We need the rear closure of a two-stage air cylinder: two 63 mm pistons push in line, the rear one through a 16 mm rod. It holds both air connections and passes the full thrust, 6,033 N at 10 bar, to a flat block behind it.

From the joint face and the axis, seen from behind:
- Barrel: 63 mm bore, 60 x 1.5 O-ring, 75.1 mm square, switch slots 15 mm off centre. Return air leaves by a 4.5 mm channel 18.3 left, 32.7 up. Round it a 6 x 1 O-ring, in an 8 mm groove in the barrel's end, seals against the cap's flat face. A 3 mm pin stands out 3 mm at 20 right, 33.5 up.
- The piston stops 5 mm ahead on a 42 x 28 x 3 pad. Advance air must reach its face past the pad.
- Four sleeve nuts on a 56.5 mm square: heads 15.9 x 5, shanks 11.3, 32 long with the head, at most 19 into the barrel. They must not touch the block.
- Block: 12 mm centring sleeve, 5 long, half in each part.
- On top: two G1/8 elbows, 13 mm hexagons, 6 mm stems; return left, advance right.

Yearly need: 50.

The ports settle the thickness. A G1/8 thread is 9.73 mm wide; in the middle of a 15 mm plate it keeps 2.6 mm of metal on each side. The ports stand 23 mm apart, which leaves at least 8 mm between the elbows' hexagons for a spanner.

From the right port a 5 mm drilling leads to the spigot's tip, 25.7 mm off the axis. That is outside the 42 mm pad, so the pad cannot shut it. From the joint face a 3.3 mm drilling slants at 45 degrees from the return channel into the left port. Neither needs a plug.

The sleeve nuts' seats are 5.3 mm deep. Their heads lie 0.3 mm under the surface, and the cap's face alone bears on the block. A 12 mm bore, 2.6 mm deep, takes the centring sleeve.

It is 6061 from square bar: the 4 mm spigot is turned, the rest milled, drilled and tapped, then anodised. The pad snaps into an undercut in the spigot.

The model, in build123d:

```python
"""Rear cap."""

import math
from build123d import *

DRILL_POINT = 140
BORE = 63
CAP_SQUARE = 75.5
FLANK_DROP = 2  # the sides curve in by this toward top and bottom
FLANK_HEIGHT = 12
CORNER_R, CAP_EDGE = 0.8, 0.3
SLOT_AT = 15
SLOT_DEPTH = 5
CAP_SLOT = 6
TIE_SQUARE = 56.5  # ISO 21287
CAP_T = 15
SPIGOT_L, SPIGOT_PLAY, SPIGOT_EDGE = 4, 0.06, 0.3
SPIGOT_SEAT = {1: 64.5, -1: BORE}  # for a spigot that points rearward, and forward
RING_GROOVE_DEPTH, RING_GROOVE_W, RING_GROOVE_AT = 1.2, 2.1, 0.9  # its depth counts from the seat's wall
CORNERS = [(sx * TIE_SQUARE / 2, sy * TIE_SQUARE / 2) for sx, sy in ((-1, 1), (1, 1), (1, -1), (-1, -1))]
HEAD_H = 5
HEAD_SEAT = 16.4
HEAD_SINK = 0.3  # the rear heads lie this far under the cap's face, which alone bears on the thrust block
SLEEVE_HOLE = 11.7
PIN_AT = (20, 33.5)
PIN_HOLE = 3.2
PIN_HOLE_DEPTH = 4.5
PORT_D = 9.73
PORT_DRILL = 8.8
PORT_THREAD, PORT_DEPTH = 8.5, 16
PORT_Y, PORT_BACK = 11.5, 7.5
FEED_D, FEED_HEIGHT = 5, 23  # from the right port to the spigot's tip
RETURN_AT = (-18.3, 32.7)
SLANT_D, SLANT_SPOT, SLANT_TILT, SLANT_TURN = 3.3, 4.8, 45, 25  # a slanted drilling leads the return air down and inward, to the left port
SLANT_REAR_L = 11.5
MARK_BACK, MARK_HEIGHT, MARK_SINK, MARK_DEPTH = 10.5, 29.5, 5.8, 1.6  # a blind dimple in the left side marks the return air's side
PAD_OD = 42
PAD_SEAT = 2
PAD_GROOVE_D = 43.5
PAD_GROOVE_W = 1
PAD_GROOVE_AT = 0.2
PILOT_D = 12
PILOT_DEPTH = 2.6
UP = (Align.CENTER, Align.CENTER, Align.MIN)
DOWN = (Align.CENTER, Align.CENTER, Align.MAX)


def tan(degrees):
    return math.tan(math.radians(degrees))


def mirrored(half):
    """A closed outline from its half on +x."""
    return [*half, *[(-p[0], *p[1:]) for p in reversed(half)]]


def section(points, plane=Plane.XZ):
    """A sketch from corners (x, y) or (x, y, radius)."""
    with BuildSketch() as sketch:
        with BuildLine():
            Polyline(*[p[:2] for p in points], close=True)
        make_face()
        for x, y, radius in (p for p in points if len(p) == 3):
            fillet(sketch.vertices().sort_by_distance((x, y, 0))[0], radius)
    return plane * sketch.sketch


def drilled(d, depth, thread=None, mouth=None):
    """What a drill takes out, from z = 0 down, with its point. thread: (d, depth), or a reamed length; mouth: a 90 degree countersink."""
    top = thread[0] if thread else d
    points = [(0, 1), ((mouth or top) / 2, 1)]
    if mouth:
        points += [(mouth / 2, 0), (top / 2, -(mouth - top) / 2)]
    if thread:
        points += [(top / 2, -thread[1]), (d / 2, -thread[1])]
    points += [(d / 2, -depth), (0, -depth - d / 2 / tan(DRILL_POINT / 2))]
    with BuildPart(mode=Mode.PRIVATE) as tool:
        revolve(section(points), Axis.Z)
    return tool.part


def facing(origin, normal):
    return Location(Plane(origin, z_dir=normal))


def profile_outline(square, slot):
    """Corners of the extruded section: a flat top, curved flanks, and two switch slots in each side and in the bottom. slot: (along, into) corners of one slot."""
    h = square / 2
    flank_r = (FLANK_HEIGHT**2 + FLANK_DROP**2) / (2 * FLANK_DROP)
    lean = math.asin(FLANK_HEIGHT / flank_r)
    knee = h - FLANK_HEIGHT + flank_r * math.tan(lean / 2)
    straight = 1  # the flank leaves its arc this far short of the corner
    corner, knee = (h - FLANK_DROP, h, CORNER_R), (h, knee, flank_r - straight / math.tan(lean / 2))
    half = [(SLOT_AT + a, -h + b) for a, b in slot]
    half += [(corner[0], -corner[1], corner[2]), (knee[0], -knee[1], knee[2])]
    half += [(h - b, at + a) for at in (-SLOT_AT, SLOT_AT) for a, b in slot]
    return mirrored([*half, knee, corner])


CAP_OUTLINE = profile_outline(CAP_SQUARE, [])


def cap_slots(length):
    """The switch slots run on through the caps, where they are plain."""
    with BuildPart(mode=Mode.PRIVATE) as slots:
        with Locations(*[Rot(0, 0, turn) * Pos(at, -CAP_SQUARE / 2) for turn in (-90, 0, 90) for at in (-SLOT_AT, SLOT_AT)]):
            Box(CAP_SLOT, 2 * SLOT_DEPTH, length, align=UP)
    return slots.part


def spigot_profile(face, way):
    """The spigot's outside, from the face at z = face to its tip, with the O-ring's groove."""
    r, g = (SPIGOT_SEAT[way] - SPIGOT_PLAY) / 2, SPIGOT_SEAT[way] / 2 - RING_GROOVE_DEPTH
    a, b = RING_GROOVE_AT, RING_GROOVE_AT + RING_GROOVE_W
    return [(x, face + way * z) for x, z in ((r, 0), (r, a), (g, a), (g, b), (r, b), (r, SPIGOT_L - SPIGOT_EDGE), (r - SPIGOT_EDGE, SPIGOT_L))]


def spigot(face, way):
    return section([(0, face), *spigot_profile(face, way), (0, face + way * SPIGOT_L)])


def pad_seat_profile(tip, way):
    """The cushion pad's recess in a spigot's tip."""
    return [(PAD_OD / 2 + SPIGOT_EDGE, tip), (PAD_OD / 2, tip - way * SPIGOT_EDGE), (PAD_OD / 2, tip - way * PAD_SEAT)]


def pad_groove_ends(tip, way):
    low = tip - way * (PAD_SEAT - PAD_GROOVE_AT)
    return low, low + way * PAD_GROOVE_W


def pad_groove(tip, way):
    """The undercut just over the recess's floor, which takes the pad's bead."""
    low, lip = pad_groove_ends(tip, way)
    return section([(0, low), (PAD_GROOVE_D / 2, low), (PAD_GROOVE_D / 2, lip), (0, lip)])


def slant(way):
    """Direction of the slanted drilling, in a cap that lies toward way from its joint face."""
    tilt, turn = math.radians(SLANT_TILT), math.radians(SLANT_TURN)
    return Vector(math.sin(tilt) * math.sin(turn), -math.sin(tilt) * math.cos(turn), way * math.cos(tilt))


def mark_at(outer, way):
    return (-CAP_SQUARE / 2, MARK_HEIGHT, outer - way * MARK_BACK)


def cap_holes(outer, inner, slant_l, sink=0):
    """The holes of an end cap with its faces at z = outer and inner: for the cap screws, the pin and the return air, and the mark."""
    way = 1 if outer > inner else -1
    with BuildPart(mode=Mode.PRIVATE) as holes:
        with Locations(*[facing((x, y, outer), (0, 0, way)) for x, y in CORNERS]):
            Cylinder(HEAD_SEAT / 2, HEAD_H + sink, align=DOWN)
            Cylinder(SLEEVE_HOLE / 2, CAP_T, align=DOWN)
        with Locations(facing((*PIN_AT, inner), (0, 0, -way))):
            add(drilled(PIN_HOLE, PIN_HOLE_DEPTH, mouth=PIN_HOLE + 2 * SPIGOT_EDGE))
        with Locations(facing((*RETURN_AT, inner), (0, 0, way))):  # the spot's flank lies square to the slanted drill
            Cone(SLANT_SPOT / 2, 0, SLANT_SPOT / 2, align=UP)
        with Locations(facing((*RETURN_AT, inner), -slant(way))):
            add(drilled(SLANT_D, slant_l))
        with Locations(facing(mark_at(outer, way), (-1, 0, 0))):
            add(drilled(SLANT_D, MARK_DEPTH, mouth=MARK_SINK))
    return holes.part


def pilot_bore():
    with BuildPart(mode=Mode.PRIVATE) as bore:
        revolve(section([(0, 0), (PILOT_D / 2 + SPIGOT_EDGE, 0), (PILOT_D / 2, -SPIGOT_EDGE), (PILOT_D / 2, -PILOT_DEPTH), (0, -PILOT_DEPTH)]), Axis.Z)
    return bore.part


with BuildPart() as cap:
    extrude(section(CAP_OUTLINE, Plane.XY), CAP_T, dir=(0, 0, 1))
    chamfer(cap.faces().sort_by(Axis.Z)[-1].edges(), CAP_EDGE)
    add(cap_slots(CAP_T), mode=Mode.SUBTRACT)
    revolve(spigot(0, -1), Axis.Z)
    revolve(section([(0, -SPIGOT_L), *pad_seat_profile(-SPIGOT_L, -1), (0, PAD_SEAT - SPIGOT_L)]), Axis.Z, mode=Mode.SUBTRACT)
    revolve(pad_groove(-SPIGOT_L, -1), Axis.Z, mode=Mode.SUBTRACT)
    with Locations((0, 0, CAP_T)):
        add(pilot_bore(), mode=Mode.SUBTRACT)
    add(cap_holes(CAP_T, 0, SLANT_REAR_L, HEAD_SINK), mode=Mode.SUBTRACT)
    with Locations(*[facing((y, CAP_SQUARE / 2, CAP_T - PORT_BACK), (0, 1, 0)) for y in (-PORT_Y, PORT_Y)]):
        add(drilled(PORT_DRILL, PORT_DEPTH, (PORT_D, PORT_THREAD), PORT_D + 0.6), mode=Mode.SUBTRACT)
    with Locations(facing((PORT_Y, FEED_HEIGHT, -SPIGOT_L), (0, 0, -1))):
        add(drilled(FEED_D, SPIGOT_L + CAP_T - PORT_BACK), mode=Mode.SUBTRACT)

result = cap.part
```
